A demonstration hand's index finger needs a clear cover that shows the sensor track under it and lets moisture through to humidity discs. Along the straight finger, from the knuckle pin, the joints lie at 0, 19.5 and 39 mm and bend 70°, 70° and 58°; the tip ends at 61.5 mm. The finger's back is a half round of 6 mm radius about the pin line, its sides reach 9 mm below that line, and track and foils on the back take up 0.39 mm. Cross pegs at 12.2, 31.7 and 50.3 mm end 6.4 mm to each side of the middle, and offer faces to bond to. So does the knuckle that carries the first pin, whose back is the same half round and whose sides lie 6 mm from the middle. The cover must not hold the finger open against its light cord. Five a year, for dry rooms.

A fitted tube would need a mould, so this is one flat sheet laid over the finger like a trough. Clear silicone shows the track and lets water vapour pass.

The inside radius is 6.4 mm. The sides then land on the ends of the pegs, where they are bonded, and the 0.4 mm left over the back takes the track and foils. The 2.5 mm behind the knuckle pin is bonded to the knuckle, over the back as well as at the sides, with adhesive filling the 0.4 mm between them; left loose, it would be drawn forward off the joint, most of all over the back.

Bending sets the thickness. At 70° the back lengthens by about 6.4 × 1.22 = 7.8 mm, shared at the knuckle by no more than the 12.2 mm between that bond and the first peg: at least 64% stretch. Soft silicone, about 20 Shore A, takes that easily, and at 0.5 mm thick it resists little: with a mean stretch of 41% over the half round, it pulls with about 0.7 MPa × 0.41 × 10 mm² = 2.9 N. Common 60 Shore A sheet would pull about five times as hard, too much for a light cord. Beside the joint the loose sides fold.

The sheet runs from 2.5 mm behind the knuckle pin to 62.5 mm, just past the tip. At the pegs its lower edges hang about 0.5 mm below the finger's sides, with rounded corners so that a tear has no sharp start. Flat, it is about 65 × 40 mm, cut by laser with no tool.

CAD program (build123d, mm):

```python
"""Index skin."""

from collections import namedtuple
from build123d import *

CUT, KEEP = Mode.SUBTRACT, Mode.INTERSECT
FINGER_W = 12
NOSE = 2.7
CROWN = FINGER_W / 2
LONG, SHORT, TIP = 19.5, 15.5, 22.5
BENT, HOOKED = 10, 27  # some joints stop this far short of straight
CHEEK, THUMB_CHEEK = 36, 11  # slopes of the front cheeks; a joint stops where its cheeks meet
THROAT_Z = -4.2
PEG_PROUD = 0.4
PEG_L, PEG_Z, TIP_PEG, TIP_DEPTH = FINGER_W + 2 * PEG_PROUD, -5.2, (11.3, -4.2), 8.5
Segment = namedtuple("Segment", "length rest rear front depth peg")
KINDS = {
    "Long segment": Segment(LONG, 0, 34, CHEEK, 9, (12.2, PEG_Z)),
    "Bent segment": Segment(LONG, BENT, 34, CHEEK, 9, (12.2, PEG_Z)),
    "Short segment": Segment(SHORT, 0, 34, CHEEK, 8.3, (10.3, PEG_Z)),
    "Thumb base": Segment(21.5, 0, 34, THUMB_CHEEK, 11, (14, PEG_Z)),
    "Finger tip": Segment(TIP, 0, 22, None, TIP_DEPTH, TIP_PEG),
    "Hooked tip": Segment(TIP, HOOKED, 22, None, TIP_DEPTH, TIP_PEG),
}
FINGER_ROLL, LITTLE_ROLL = 35, 42
Digit = namedtuple("Digit", "pin spread pitch roll kinds shut")  # shut: its share of the full curl when the empty hand closes
DIGITS = {
    "index": Digit((78.5, 22.4, 11), 0, 0, FINGER_ROLL, ("Long segment", "Long segment", "Finger tip"), 0.44),
    "middle": Digit((81, 3.8, 12.5), -6, 0, FINGER_ROLL, ("Long segment", "Bent segment", "Finger tip"), 1),
    "ring": Digit((78, -14, 12.5), -16, 0, FINGER_ROLL, ("Long segment", "Bent segment", "Hooked tip"), 1),
    "little": Digit((73.5, -34, 7.5), -25.5, 0, LITTLE_ROLL, ("Short segment", "Bent segment", "Finger tip"), 0.98),
    "thumb": Digit((43.4, 39.5, -3.7), 33, 20, -72, ("Thumb base", "Short segment", "Hooked tip"), 0.22),
}
SKIN_T = 0.5
SKIN_R = PEG_L / 2  # inside a digit's sheet, whose flanks are bonded to the ends of the pegs
SKIN_REAR = -2.5
SKIN_HEM = 0.5
Sheet = namedtuple("Sheet", "sag crown end rows")  # its slope from the knuckle; X of its front edge on crown and flank; rows of mesh on each segment
SHEETS = {"index": Sheet(0, 62.5, 62.5, (6, 6, 4)), "middle": Sheet(7, 62.5, 62.5, (6, 6, 4)), "ring": Sheet(6, 56, 61, (6, 6, 0)),
          "little": Sheet(7, 57, 57, (4, 6, 4)), "thumb": Sheet(0, 44, 58, (6, 4, 0))}


def outline(plane, corners):
    """A polygon on a plane; a third number rounds that corner."""
    with BuildSketch(plane) as sketch:
        Polygon(*[c[:2] for c in corners], align=None)
        for c in corners:
            if len(c) > 2:
                fillet(sketch.vertices().sort_by_distance((*c[:2], 0))[0], c[2])
    return sketch.sketch


def at(place, *point):
    return (place * Pos(*point)).position


def knuckle_place(digit, rolled=True):
    pin, spread, pitch, roll = DIGITS[digit][:4]
    return Pos(*pin) * Rot(0, 0, spread) * Rot(0, pitch, 0) * Rot(roll * rolled, 0, 0)


def chain(digit, place=None):
    """Name, kind and place of each of a digit's three segments."""
    place, links = place or knuckle_place(digit), []
    for name in DIGITS[digit].kinds:
        place = place * Rot(0, KINDS[name].rest, 0)
        links.append((name, KINDS[name], place))
        place = place * Pos(KINDS[name].length, 0, 0)
    return links


def arch(x, r=CROWN, low=-20):
    """The section of a round back with straight flanks."""
    with BuildSketch(Plane.YZ.offset(x)) as sketch:
        with BuildLine():
            ThreePointArc((-r, 0), (0, r), (r, 0))
            Polyline((r, 0), (r, low), (-r, low), (-r, 0))
        make_face()
    return sketch.sketch


def skin_chain(digit):
    """A digit's sheet is a straight trough that rests on its highest joint. Its place on the knuckle, and the segments as seen from it."""
    slope = Rot(0, SHEETS[digit].sag, 0)
    lift = max(0, *(at(place, kind.length + NOSE, 0, 0).Z for _, kind, place in chain(digit, slope.inverse())))
    place = slope * Pos(0, 0, lift)
    return place, chain(digit, place.inverse())


def skin_hem(digit):
    """The edge of a flank, from the round of the back at the knuckle, past the lobes, to the round at the tip. Beside a hooked tip it runs on as a flap."""
    links, (_, crown, end, _) = skin_chain(digit)[1], SHEETS[digit]
    side = lambda place, x, z: (round(at(place, x, 0, z).X, 1), round(at(place, x, 0, z).Z, 1))
    lobes = [(*side(place, kind.peg[0], -kind.depth - SKIN_HEM), 6) for _, kind, place in links]
    low, high = (side(links[-1][2], TIP, z)[1] for z in (THROAT_Z, CROWN - 1))
    return [(SKIN_REAR, 0), (SKIN_REAR, side(links[0][2], 0, THROAT_Z)[1], 3), *lobes, (end, low, 4), *[(end, high, 4)] * (crown < end), (crown, 0)]


digit = "index"

rear, (_, crown, end, _) = SKIN_REAR, SHEETS[digit]
with BuildPart() as part:
    extrude(arch(rear, SKIN_R + SKIN_T, -TIP - CROWN), end - rear)
    extrude(arch(rear, SKIN_R, -TIP - CROWN), end - rear, mode=CUT)
    extrude(outline(Plane.XZ, [(rear, FINGER_W), *skin_hem(digit)[1:None if crown < end else -1], (crown, FINGER_W)]), FINGER_W, both=True, mode=KEEP)

result = part.part
```
